Needed: a small bracket that ties the foot of a plastic cover to the robot's frame. Each robot has four at its rear, so 800 a year.

Take as datum the line where the cover's inner face crosses the level of the frame plate's top. From there the cover, 3 mm ABS, rises and leans inward by 3.5 degrees. Two of the brackets sit where it is flat to the eye (radius about 900 mm), and two in corners of about 148 mm inside radius. The outside of the cover's foot must stay free of fixings.

The plate is 5 mm thick, and its edge stops 5 mm short of the cover. It has a 4.5 mm hole 18 mm in from the datum (18.35 mm in the corners, to leave room for adhesive), reached only from below, for an M4 × 10 screw. A knock can pull one bracket outward with 50 N. The air is damp and carries ammonia.

With no fixing allowed outside, the bracket is bonded to the cover and screwed to the plate. It is an angle in 4 mm mild steel, laser cut, bent and zinc plated.

The upright leg leans 3.5 degrees with the cover, so the glue line is even. Both legs are 28 mm long. Above the bend about 20 mm of flat remains, which gives 20 × 18 = 360 mm² of bond. The width is held to 18 mm because of the corners: across a 148 mm radius, a flat that wide leaves a gap of only 0.3 mm, which the adhesive fills.

The M4 thread is cut in the foot itself, so nobody has to hold a nut inside. Four millimetres gives nearly six turns. A 50 N pull at 18 mm height bends the corner with 50 × 18 / 48 = 19 MPa.

The part in FreeCAD (millimetres):

```python
"""Rear lug."""

import math
import FreeCAD as App
import Part
from FreeCAD import Vector

REAR_LEAN = 3.5
FRAME_T = 4
LUG_HOLE = 18

lean = math.radians(REAR_LEAN)


def bend(centre, across, radius):
    """The arc of the bend, from the foot to the leaning leg."""
    middle = (across + Vector(0, 0, 1)).normalize()
    return Part.Arc(
        centre - Vector(0, 0, radius),
        centre - middle * radius,
        centre - across * radius,
    ).toShape()


# The section of the sheet, bent at an inside radius of its thickness
outer = 2 * FRAME_T
across = Vector(math.cos(lean), 0, -math.sin(lean))  # through the leaning leg
centre = Vector(outer * (1 + math.sin(lean)) / math.cos(lean), -9, outer)

near_top = Vector(28 * math.tan(lean), -9, 28)
far_top = near_top + across * FRAME_T
near_end = Vector(28, -9, 0)
far_end = Vector(28, -9, FRAME_T)

section = Part.Wire([
    Part.makeLine(near_end, centre - Vector(0, 0, outer)),
    bend(centre, across, outer),
    Part.makeLine(centre - across * outer, near_top),
    Part.makeLine(near_top, far_top),
    Part.makeLine(far_top, centre - across * FRAME_T),
    bend(centre, across, FRAME_T),
    Part.makeLine(centre - Vector(0, 0, FRAME_T), far_end),
    Part.makeLine(far_end, near_end),
])

lug = Part.Face(section).extrude(Vector(0, 18, 0))
lug = lug.cut(Part.makeCylinder(4 / 2, FRAME_T + 2, Vector(LUG_HOLE, 0, -1)))

result = lug
Part.show(result)
```
